Robot grippers are parked on this beam, one at each end, on top of a column. Take the beam's middle as datum. The column is 80 mm square with two M8 threads, 32 mm either side of its centre along the beam. On two racks it stands under the middle, and on the third 60 mm to one side.

The grippers' necks are 150 mm square and hang 370 mm from the middle, turned 10° clockwise from the beam's length. Each slides in level from outside, then drops 21 mm. Its 150 × 210 mm top plate, the long side across, comes to rest over two M8-studded pins, 45 mm inboard of the neck's centre and 88 mm to each side. A 6 mm valve plunger, 55 mm outboard and 88 mm to the side, must meet solid metal. A gripper weighs up to 20 kg, centred up to 80 mm outboard of its neck. We build 180 beams yearly.

Everything lies in one plane, so the beam is a single plate: 15 mm aluminium, laser-cut, then tapped and countersunk.

Each end is a fork. Its slot is 156 mm wide, 3 mm clear of the neck on either side, and its mouth is flared for an arm that arrives slightly off. The prongs are 36 mm wide, so the top plate rests on 27 mm at each side, and the plunger lands on metal. The M8 pin threads go right through the 15 mm.

Between the forks the beam is 200 mm wide. At the column's outer screw, 196 N at a lever of 418 mm meets a section of 164 by 15 mm, with the countersinks already taken off. That is 13 MPa, which leaves ample room for a hard landing.

Two pairs of countersunk holes, 60 mm apart, let one part serve both column positions. The flush heads leave the top clear.

CAD program (CadQuery, mm):

```python
"""Rack beam."""

import math
import cadquery as cq

CLEAR = {3: 3.4, 4: 4.5, 5: 5.5, 6: 6.6, 8: 9, 10: 11, 12: 13.5, 16: 17.5, 20: 24}
RACK_W, RACK_T, RACK_HANG, RACK_SKEW, RACK_COLUMNS = 200, 15, 370, -10, [(0, 0), (0, 60)]
FORK_W, FORK_REACH, FORK_PLAY = 228, 90, 3
COLUMN_SCREWS = [(-32, 0), (32, 0)]
NECK = 150
RACK_PINS = [(-45, -88), (-45, 88)]


def spin(angle):
    return cq.Location((0, 0, 0), (0, 0, 1), angle)


def point(place, x=0, y=0):
    return (place * cq.Location((x, y, 0))).toTuple()[0][:2]


def outline(points):
    """A closed wire through (x, y, corner radius)."""
    corners = []
    for before, (x, y, radius), after in zip([points[-1], *points[:-1]], points, [*points[1:], points[0]]):
        corner = cq.Vector(x, y)
        come = (corner - cq.Vector(*before[:2])).normalized()
        leave = (cq.Vector(*after[:2]) - corner).normalized()
        setback = radius * math.tan(come.getAngle(leave) / 2)
        corners.append((corner - come * setback, corner + leave * setback))
    last = corners[-1][1]
    sketch = cq.Workplane("XY").moveTo(last.x, last.y)
    for start, end in corners:
        sketch = sketch.lineTo(start.x, start.y).tangentArcPoint((end.x, end.y), relative=False)
    return sketch.close()


SINK_D = 18  # ISO 10642 M8


def spread(places, pattern):
    return [(x + u, y + v) for x, y in places for u, v in pattern]


FORKS = [spin(turn) * cq.Location((RACK_HANG, 0, 0)) * spin(RACK_SKEW) for turn in (0, 180)]
RACK_SINKS = spread(RACK_COLUMNS, COLUMN_SCREWS)

slot, wide = NECK / 2 + FORK_PLAY, FORK_W / 2
prong = [(-60, wide, 60), (FORK_REACH - 45, wide, 40), (FORK_REACH, slot + 12, 5), (FORK_REACH - 8, slot, 5), (-slot, slot, 12)]
ends = [*((x, -y, r) for x, y, r in prong), *prong[::-1]]
points = []
for fork, side in zip(FORKS, (1, -1)):
    waist = side * (RACK_HANG - 150)
    points += [(waist, -side * RACK_W / 2, 100), *((*point(fork, x, y), r) for x, y, r in ends), (waist, side * RACK_W / 2, 100)]

beam = (
    outline(points)
    .extrude(RACK_T)
    .faces(">Z")
    .workplane(origin=(0, 0, 0))
    .pushPoints(RACK_SINKS)
    .cskHole(CLEAR[8], SINK_D, 90)
    .pushPoints([point(fork, x, y) for fork in FORKS for x, y in RACK_PINS])
    .hole(8)
)

result = beam
```
